Six small rollers hold up the upper runs of the tracks on each vehicle, so we need 240 of these axles a year. Each axle sticks out from a bracket on one side only.

Datum is the roller's middle plane, positive toward the bracket. Two 6002 bearings (15 mm bore) and the spacer between them fill -14 to +14 mm. The bracket's flat face is at +94.5 mm. An M12 x 25 bolt comes through its 9.5 mm plate into the axle. The roller must come off from the free end without disturbing the bracket.

Allow 500 N across the roller, including track bounce. Guide lugs pass 23 mm from the axis between +17 and +32 mm, and again between -17 and -32 mm. Mud and water reach everything.

With one end free, the axle is a cantilever: 500 N x 94.5 mm = 47 Nm at the bracket. Bar of 20.64 mm diameter, less the M12 thread, has a modulus of about 764 mm³ there. That gives 62 MPa, comfortable for C45, and the bar stays well inside the path of the lugs.

Apart from two spanner flats, the bar keeps its stock diameter from the bracket to +14 mm, where its end is the shoulder for the inner bearing. Beyond that it is turned to 14.98 mm for an easy bearing fit. A 1.1 mm groove at the free end takes a standard 15 mm circlip, so the roller slides off once the clip is out and the track is slackened and lifted about 27 mm, until the lugs on that side clear the roller's 100 mm rim.

The bracket end is tapped M12, 20 mm deep, with the drill run to 27 mm so the tap doesn't bottom. The bolt's clamp alone carries the 47 Nm across the joint: the bar's end face starts to lift off the bracket if the clamp is below about 13 kN, and a class 8.8 M12 at 80 Nm pulls about 33 kN. An axle that was round all along would leave nothing to hold it by against those 80 Nm, or while the bolt is undone, so two spanner flats, 17 mm across, are milled from +40 to +52 mm. The bar is solid there, and even a 17 mm round would see only 54 MPa. All the turning is about one axis. Zinc plating guards against rust.

CAD program (FreeCAD, mm):

```python
"""Roller axle."""

import FreeCAD as App
import Part
from FreeCAD import Vector

BEAM_T = 2.28
PLATE_5 = 4.76
COARSE = {3: 0.5, 4: 0.7, 5: 0.8, 6: 1, 8: 1.25, 10: 1.5, 12: 1.75, 16: 2}
ARM_IN = 26
ARM_OUT = ARM_IN + PLATE_5
SLIDE_W = 53.4
LINER_WEB = 2.5
SLIDE_PLAY = (0.5, 0.8)
BEAM_INSIDE = SLIDE_W + SLIDE_PLAY[1] + 2 * LINER_WEB
BEAM_IN = ARM_OUT + BEAM_T
BEAM_OUT = BEAM_IN + BEAM_INSIDE + BEAM_T
ROLLER_W = 28
ROLLER_BAR = 20.637
ROLLER_TAP = (12, 20, 27)
ROLLER_BEARING = (15, 32, 9)  # 6002: bore, outside, width
ROLLER_AXLE = [(0, -ROLLER_W / 2 - 4), (ROLLER_BEARING[0] - 0.02, -ROLLER_W / 2 - 4), (ROLLER_BEARING[0] - 0.02, ROLLER_W / 2), (ROLLER_BAR, ROLLER_W / 2, 1), (ROLLER_BAR, BEAM_OUT), (0, BEAM_OUT)]
ROLLER_GROOVE = (14.3, -ROLLER_W / 2 - 1.2, -ROLLER_W / 2 - 0.1)  # DIN 471
ROLLER_FLATS = (17, 40, 52)  # for a spanner, while the bolt is turned: size across, from, to


def broken(profile, edge=0.5):
    """The (radius, 0, z) points of a turned profile, with a lead-in chamfer on each outside corner."""
    points, out = [Vector(p[0] / 2, 0, p[1]) for p in profile], []
    sense = sum(a.cross(b).y for a, b in zip(points, points[1:] + points[:1]))
    for k, p in enumerate(points):
        before, after = (points[k - 1] - p).normalize(), (points[(k + 1) % len(points)] - p).normalize()
        size = profile[k][2] if len(profile[k]) > 2 else edge
        out += [p + before * size, p + after * size] if size and p.x and after.cross(before).y * sense > 0 else [p]
    return out


def half_section(profile, edge=0.5):
    points = broken(profile, edge)
    return Part.Face(Part.makePolygon(points + points[:1]))


def turn(profile, edge=0.5):
    return half_section(profile, edge).revolve(Vector(0, 0, 0), Vector(0, 0, 1), 360)


def blind_hole(d, depth, drilled, at=Vector(0, 0, 0)):
    """A tapped hole from z = 0 down: the thread at its major diameter, then the core hole and the drill's point."""
    core = round(d - COARSE[d], 1)
    hole = turn([(0, 0), (d, 0), (d, -depth), (core, -depth), (core, -drilled), (0, -drilled - 0.3 * core)], 0)
    return hole.translated(at)


def clip_groove(groove):
    d, low, high = groove
    return turn([(d, low), (d + 6, low), (d + 6, high), (d, high)], 0)


axle = turn(ROLLER_AXLE)
axle = axle.cut(clip_groove(ROLLER_GROOVE))
axle = axle.cut(blind_hole(*ROLLER_TAP, Vector(0, 0, BEAM_OUT)))
across, low, high = ROLLER_FLATS
for x in (-across / 2 - ROLLER_BAR, across / 2):
    axle = axle.cut(Part.makeBox(ROLLER_BAR, 2 * ROLLER_BAR, high - low, Vector(x, -ROLLER_BAR, low)))

result = axle
Part.show(result)
```
